With the power off, the user wants to raise or lower a router's tool by hand. Give them something to turn on top of the lead screw.

The screw is 8 mm across its thread, and its end stands 12.15 mm above the belt pulley below it; don't touch the pulley. One turn moves the slide 4 mm. Slide and tool weigh 20 N, and about half the effort is lost in the thread. The belt turns the motor along with the screw, 1 : 1, and with the power off the motor's detent resists with up to about 22 N mm. When the spindle is fitted, its body stands in front with its back 13 mm from the screw's axis, so nothing may reach further out than that. Hands will be dusty. 1,000 a year.

Lifting 20 N takes about 20 x 4 / (2π x 0.5) = 25 N mm, and the motor's detent adds up to 22 N mm. That makes 47 N mm, so a finger needs only 4 N at a 12.5 mm radius. Room sets the size, not effort: at 25 mm across, the knob clears the spindle by 0.5 mm. That is tight, and with the spindle in place the user grips it from the sides.

It is turned from 6061-T6 bar and black anodised. Eight grooves, 0.6 mm wide and deep, run round it and are cut in the same chucking; a rolled knurl would raise the diameter and use up the gap.

The bore is 8.1 mm and 12 mm deep. With 11 mm of the screw inside, the knob stays 1.15 mm above the pulley, and the top stays closed. An M4 set screw, 5.9 mm up, holds it; its hole is centred on the land between two grooves.

CAD program (build123d, mm):

```python
"""Knob."""

from build123d import *

LEAD_IN = 0.4
SCREW_D = 8
KNOB_D = 25
KNOB_H = 15
KNOB_GROOVES = 8
KNOB_PITCH = 1.6
KNOB_GROOVE = 0.6
KNOB_BORE_L, KNOB_SCREW_Z = 12, 5.9
LOW = (Align.CENTER, Align.CENTER, Align.MIN)
HIGH = (Align.CENTER, Align.CENTER, Align.MAX)
XP = (1, 0, 0)
YP = (0, 1, 0)
ZP = (0, 0, 1)
ZN = (0, 0, -1)


def at(origin, z=ZP, x=None):
    """The place at origin whose z, and x if it matters, point as given."""
    return Location(Plane(origin, x_dir=x or (YP if z[0] else XP), z_dir=z))


def hole(d, depth):
    """A flat-bottomed hole down from each current place."""
    Cylinder(d / 2, depth, align=HIGH, mode=Mode.SUBTRACT)


def seat(d, depth):
    """A bore with a lead-in, down from each current place."""
    hole(d, depth)
    Cone(d / 2, d / 2 + LEAD_IN, LEAD_IN, align=HIGH, mode=Mode.SUBTRACT)


def ring(outside, bore, length):
    with BuildPart() as part:
        Cylinder(outside / 2, length, align=LOW)
        Cylinder(bore / 2, length, align=LOW, mode=Mode.SUBTRACT)
    return part.part


KNOB_GROOVE_Z = [(KNOB_H - (KNOB_GROOVES - 1) * KNOB_PITCH) / 2 + k * KNOB_PITCH for k in range(KNOB_GROOVES)]
KNOB_BORE = SCREW_D + 0.1

with BuildPart() as knob:
    Cylinder(KNOB_D / 2, KNOB_H, align=LOW)
    chamfer(knob.edges().filter_by(GeomType.CIRCLE), LEAD_IN)
    with Locations(*[(0, 0, z - KNOB_GROOVE / 2) for z in KNOB_GROOVE_Z]):
        add(ring(KNOB_D + 1, KNOB_D - 2 * KNOB_GROOVE, KNOB_GROOVE), mode=Mode.SUBTRACT)
    with Locations(at((0, 0, 0), ZN)):
        seat(KNOB_BORE, KNOB_BORE_L)
    with Locations(at((0, KNOB_D / 2, KNOB_SCREW_Z), YP)):
        hole(4, KNOB_D / 2)

result = knob.part
```
